At the front of a robot's wrist, a ring must hold the tool bearing's outer race, carry a lip seal and shut the grease in. Heights count from the wrist's milled front face, 115 mm across: the 90 mm race ends 4 mm below it, an O-ring of 2 mm cord lies round the bore in a step 95.6 mm across and 1.3 mm deep, four M4 threads sit on a 106 mm circle at 45°, the seal is 85 mm outside and 8 mm wide on a 70 mm turning flange, and an 82 mm disc turns with that flange 10 mm above. The tool's weight tilts the bearing with 10 N m, three times that in a hard stop, amid weld spatter; 400 a year.

The bearing must be gripped, not just covered. A nose 89.9 mm across enters the bore and lands on the race while the cap's rim is still 0.2 mm off the wrist's face, so the screws' force goes into the bearing. The same gap leaves the O-ring 1.5 mm of height for its 2 mm cord, enough squeeze to seal.

All this is round, so the cap is turned from 6061-T6 tube, light at the end of the arm. The seal's 8 mm pocket opens forward and stops on a 78 mm ledge.

The screws lie too far out for a plain 115 mm ring. Four lugs of 7.5 mm radius are milled round them, so the cap grows only where it must, to 121 mm. Counterbores 4.5 mm deep hide the heads. At 9 mm high the cap passes 1 mm under the turning disc.

The model, in CadQuery:

```python
"""Wrist cap. It clamps the outer ring of the J6 bearing and carries the lip seal."""

import math
import cadquery as cq

LEAD_IN = 0.5  # chamfer of seats, spigots and shaft ends
NIP = 0.2  # left open behind a clamping piece, so that it bears on the ring and not beside it
CLEAR = {3: 3.4, 4: 4.5, 5: 5.5, 6: 6.6, 8: 9, 10: 11}


def polar(r, angle):
    return r * math.cos(math.radians(angle)), r * math.sin(math.radians(angle))


def ring(pcd, count, first=0):
    return [polar(pcd / 2, first + 360 * k / count) for k in range(count)]


def hollow(a, b, r):
    """The hollow arc of radius r that leads from arc a to arc b."""
    p, q, d = a[2] + r + 0.02, b[2] + r + 0.02, math.dist(a[:2], b[:2])
    way = math.atan2(b[1] - a[1], b[0] - a[0]) - math.acos((p * p + d * d - q * q) / (2 * p * d))
    return a[0] + p * math.cos(way), a[1] + p * math.sin(way), -r


def headings(arcs):
    """The direction of the tangent that leaves each arc."""
    return [math.atan2(b[1] - a[1], b[0] - a[0]) + math.asin((a[2] - b[2]) / math.dist(a[:2], b[:2])) for a, b in zip(arcs, arcs[1:] + arcs[:1])]


def on(arc, way):
    """The point of an arc where its tangent has the direction way."""
    return arc[0] + arc[2] * math.sin(way), arc[1] - arc[2] * math.cos(way)


def outline(plane, arcs):
    """Draws the arcs and the tangents between them as a closed wire."""
    ways = headings(arcs)
    sketch = plane.moveTo(*on(arcs[0], ways[-1]))
    for k, (arc, a, b) in enumerate(zip(arcs, ways[-1:] + ways[:-1], ways)):
        turn = (b - a) % math.tau if arc[2] > 0 else -((a - b) % math.tau)
        sketch = sketch.threePointArc(on(arc, a + turn / 2), on(arc, b))
        if k < len(arcs) - 1:
            sketch = sketch.lineTo(*on(arcs[k + 1], b))
    return sketch.close()


RING_R = 57.5
CAP_X = 87
CAP_T = 9
CAP_HOLES = ring(106, 4, 45)
LUG_R = 7.5
J6_BEARING_X = 70
J6_BEARING = (60, 90, 13)
J6_SEAL = (70, 85, 8)
CAP_SPIGOT = CAP_X - J6_BEARING_X - J6_BEARING[2]
CAP_BORE = 78
CAP_RING = (0, 0, RING_R)
CAP_OUTLINE = [arc for lug in [(*at, LUG_R) for at in CAP_HOLES] for arc in (CAP_RING, hollow(CAP_RING, lug, 9), lug, hollow(lug, CAP_RING, 9))]

flange = outline(cq.Workplane("XY", origin=(0, 0, NIP)), CAP_OUTLINE).extrude(CAP_T - NIP)

spigot = (
    cq.Workplane("XY", origin=(0, 0, -CAP_SPIGOT))
    .circle((J6_BEARING[1] - 0.1) / 2)
    .extrude(CAP_SPIGOT + NIP)
    .faces("<Z")
    .edges()
    .chamfer(LEAD_IN)
)

# The bore and the seat of the seal, with their lead-ins
bore_r, seal_r, seat_z = CAP_BORE / 2, J6_SEAL[1] / 2, CAP_T - J6_SEAL[2]
bore = (
    cq.Workplane("XZ")
    .polyline([
        (0, -CAP_SPIGOT),
        (bore_r + LEAD_IN, -CAP_SPIGOT),
        (bore_r, -CAP_SPIGOT + LEAD_IN),
        (bore_r, seat_z - LEAD_IN),
        (bore_r + LEAD_IN, seat_z),
        (seal_r, seat_z),
        (seal_r, CAP_T - LEAD_IN),
        (seal_r + LEAD_IN, CAP_T),
        (0, CAP_T),
    ])
    .close()
    .revolve(360, (0, 0, 0), (0, 1, 0))
)

result = (
    flange.union(spigot)
    .cut(bore)
    .copyWorkplane(cq.Workplane("XY", origin=(0, 0, CAP_T)))
    .pushPoints(CAP_HOLES)
    .cboreHole(CLEAR[4], 8, 4.5)
)
```
